- Turns a mower's height knob into lift: 270° clockwise, seen from above, raises the cutting motor by 30 mm. It must also end the travel both ways.
- Datum: the top face of a fixed carrier plate, on the knob's vertical axis.
- Carrier: a plate 3 mm thick, with a boss 18 mm round under it; bore 13.3 mm, from 8 mm below the datum up to it.
- The motor's housing hangs on one radial steel pin, 4 mm thick, whose tip is at radius 19 mm. The pin's axis is 39.9 mm below the datum at the lowest setting.
- The housing's wall leaves a radius of 26 mm. The motor's top rises to 49 mm below.
- Above the carrier, a toothed wheel and the knob have sockets with two flats. They narrow upward together, from 10.5 mm round and 8.5 mm between the flats at the datum to 9.95 and 7.95 mm at their end, 26.3 mm up. A 2.5 mm cross pin, 8.2 mm up, hangs the cam in the toothed wheel. The knob's 4.2 mm screw enters from above, with its head 29 mm up.
- Loads: 20 N lift; 2.5 N m against a stop.
- 60,000 a year.

Lift, stops, bearing and drive can all be one moulding. The lower end is a cup-shaped drum, and the top edge of its wall is the ramp on which the pin rides. The wall lies between radii of 21.3 and 23.8 mm, inside the housing and outside the pin's tip. Over 270 degrees it climbs 30 mm, a slope of about 16 degrees at mid-wall.

The sector that the ramp leaves over, about 79 degrees, stays at full height, and its two ends stop the pin. A hand's 2.5 N m presses there with about 110 N.

Acetal slides well on a steel pin and turns dry in the carrier, where the shaft has 0.2 to 0.4 mm of play. Above it, the knob turns the cam by a stem with two flats, which takes the toothed wheel along. The shaft is hollow from below, to keep the walls even. The cross pin's hole is 2.7 mm, loose on the pin.

The drum opens upward, so the mould parts at the foot, with one side pin for the cross hole.

CAD program (CadQuery, mm):

```python
"""Height cam. A helical ramp on which the cutting motor's cup hangs by its pin; the tall sector ends the travel both ways.

A cross pin hangs the cam in the height wheel, which lies on the carrier.
z is counted up from the lawn: the brief's datum, the carrier's top face, is at z = 170."""

import math
import cadquery as cq

LARGE = (4.2, 8, 3.5, 3.3, 4.6)
CORE_DRAFT = 0.55
SMALL_INSIDE_R = 1
KNOB_SEAT_Z = 199
KNOB_ANGLE = 72
KNOB_TURN = 270
CUT_LOW = 20
CUT_HIGH = 50
CARRIER_Z = (167, 170)
CAM_R, CAM_Z, CAM_PIN, CAM_PIN_Z, CAM_PIN_PLAY = (21.3, 23.8), 124, (2.5, 14), 178.2, 0.2
FOLLOWER_Z = 130.1
FOLLOWER_D = 4


def steps(a, b, count):
    return [a + (b - a) * k / count for k in range(count + 1)]


def polar(r, angle):
    return r * math.cos(math.radians(angle)), r * math.sin(math.radians(angle))


def at_height(*heights):
    """Picks the round edges that lie level at one of these heights."""
    return lambda edge: edge.geomType() == "CIRCLE" and any(abs(edge.Center().z - z) < 0.01 for z in heights)


def lofted(wires):
    solid = cq.Solid.makeLoft(wires)
    return solid if solid.Volume() > 0 else cq.Solid.makeSolid(solid.Shells()[0])


def peg(root, tip, d, draft=0.7):
    """A boss or a core pin: d across at its tip, and wider toward its root."""
    length = abs(tip - root)
    foot_r = d / 2 + length * math.tan(math.radians(draft))
    return cq.Solid.makeCone(foot_r, d / 2, length, cq.Vector(0, 0, root), cq.Vector(0, 0, tip - root))


def pilot(mouth, floor, screw):
    """The cored hole for a thread-forming screw; it has the pilot's size half way down."""
    return peg(mouth, floor, screw[3] - abs(floor - mouth) * math.tan(math.radians(CORE_DRAFT)), CORE_DRAFT)


def flats(d, across, z0, z1, draft):
    """A round with two flats, of these sizes at z1."""
    spread = 2 * (z1 - z0) * math.tan(math.radians(draft))
    pad = (
        cq.Workplane("XY", origin=(0, 0, z0))
        .rect(2 * d + spread, across + spread)
        .extrude(z1 - z0, taper=draft)
    )
    return cq.Workplane(obj=peg(z0, z1, d, draft)).intersect(pad)


def knob_stem():
    """The height cam's stem; by its two flats the knob turns the cam, and the cam the height wheel."""
    return flats(9.8, 7.8, CARRIER_Z[1] - 1, KNOB_SEAT_Z - 3, 0.6)


def cam_pin_hole(play=0.0):
    return cq.Workplane("YZ", origin=(-8, 0, CAM_PIN_Z)).circle((CAM_PIN[0] + play) / 2).extrude(88)


def above_ramp(turn):
    """A section of the room over the cam's ramp, at this turn of the knob."""
    lift, (inner, outer) = CUT_HIGH - CUT_LOW, CAM_R
    foot = FOLLOWER_Z - FOLLOWER_D / 2 * math.hypot(1, lift / (inner * math.radians(KNOB_TURN)))
    radial, along = (cq.Vector(*polar(1, turn - KNOB_ANGLE + a)) for a in (180, 270))
    a, b = (cq.Vector(0, 0, foot + lift * turn / KNOB_TURN) + radial * r for r in (inner - 3, outer + 3))
    up = (cq.Vector(0, 0, 1) + along * (0.03 * (2 * turn / KNOB_TURN - 1))) * 45
    return cq.Wire.makePolygon([a, b, b + up, a + up], close=True)


(inner, outer), (low, high) = CAM_R, CARRIER_Z
spare = math.degrees((FOLLOWER_D / 2 + 0.05) / inner)
drum = [(4, CAM_Z), (outer + 0.4, CAM_Z), (outer, low - 2), (inner, low - 2), (inner - 0.4, CAM_Z + 2.4)]
shaft = [(6.9, CAM_Z + 2.4), (6.45, high), (0, high), (0, high - 3), (3.5, high - 3)]

cam = (
    cq.Workplane("XZ")
    .polyline(drum + shaft)
    .close()
    .revolve(360, (0, 0, 0), (0, 1, 0))
    .edges()
    .filter(at_height(CAM_Z + 2.4))
    .fillet(SMALL_INSIDE_R)
    .cut(lofted([above_ramp(turn) for turn in steps(-spare, KNOB_TURN + spare, 28)]))
    .union(knob_stem())
    .cut(peg(160, CAM_PIN_Z - 3, 4.4, 0.6))
    .cut(cam_pin_hole(CAM_PIN_PLAY))
    .cut(pilot(KNOB_SEAT_Z - 2, 182, LARGE))
)

result = cam
```
